A guided air cylinder on a column lowers a measuring tool onto a part. The tool's axis lies further out than the cylinder's yoke, and this piece joins the two.

All distances are from the column's face:
- Yoke: 36 mm wide, from 11 to 34 mm, with a flat underside and two M4 threads at 16 and 29 mm on the centre line.
- Tool: a round body 36 mm across that stands upright, its axis at 72 mm. It has two M4 threads in its foot, 12 mm to the left and right of the axis. A 6 mm pin runs down out of the foot's centre.
- When the tool meets a part, it is pushed up with at most 100 N.
- The tool's height is measured, so the joint should hardly bend.

200 a year, indoors.

Yoke and tool both offer flat faces at one level, so a straight strip can join them: 5 mm aluminium 5052, laser cut, drilled in a jig and anodised.

It is 36 mm wide, as wide as both neighbours, and runs from 9 to 90 mm, which covers the whole foot of the tool. It lies under the yoke, so the upward push presses it against the yoke's outer edge. Four 4.5 mm holes take the screws, and a 6.6 mm hole lets the pin through.

The bending is greatest at the yoke's edge, 38 mm from the tool's axis: 100 x 38 / (36 x 5² / 6) = 25 MPa. From there to the axis the strip bends 100 x 38³ / (3 x 70,000 x 375) = 0.07 mm at full force.

The part in CadQuery (millimetres):

```python
"""Probe bracket."""

import math
import cadquery as cq

CLEAR = {3: 3.4, 4: 4.5, 5: 5.5, 6: 6.6, 8: 9, 10: 11}

SLOT_PITCH = 25
POST_W = 30
GATE_T = 5
NEST_R = 125
YOKE_SIZE = (36, 5.9, 23)
YOKE_FROM = 11
YOKE_BOLTS = [(0, 16), (0, 29)]
PROBE_BODY = (36, 105)
PROBE_D = 6


def window(width, start, end, radius=6):
    """Rounded rectangle centred on the y axis, from start to end along it."""
    return (
        cq.Sketch()
        .push([(0, (start + end) / 2)])
        .rect(width, end - start)
        .reset()
        .vertices()
        .fillet(radius)
    )


COLUMN_OFF = 6 * SLOT_PITCH
PROBE_REACH = round(COLUMN_OFF * math.sqrt(2) - NEST_R - POST_W / 2)
TOOL_BOLTS = [(x, PROBE_REACH) for x in (-PROBE_BODY[0] / 3, PROBE_BODY[0] / 3)]


def make_probe_bracket():
    """Reaches from under the yoke out over the part.

    y runs out from the column's face. The strip is drawn upside down: z = 0 lies against yoke and tool, and z points down."""
    return (
        cq.Workplane("XY")
        .placeSketch(window(YOKE_SIZE[0], YOKE_FROM - 2, PROBE_REACH + PROBE_BODY[0] / 2))
        .extrude(GATE_T)
        .faces(">Z")
        .workplane(origin=(0, 0, GATE_T))
        .pushPoints(YOKE_BOLTS + TOOL_BOLTS)
        .hole(CLEAR[4])
        .pushPoints([(0, PROBE_REACH)])
        .hole(CLEAR[PROBE_D])
    )


result = make_probe_bracket()
```
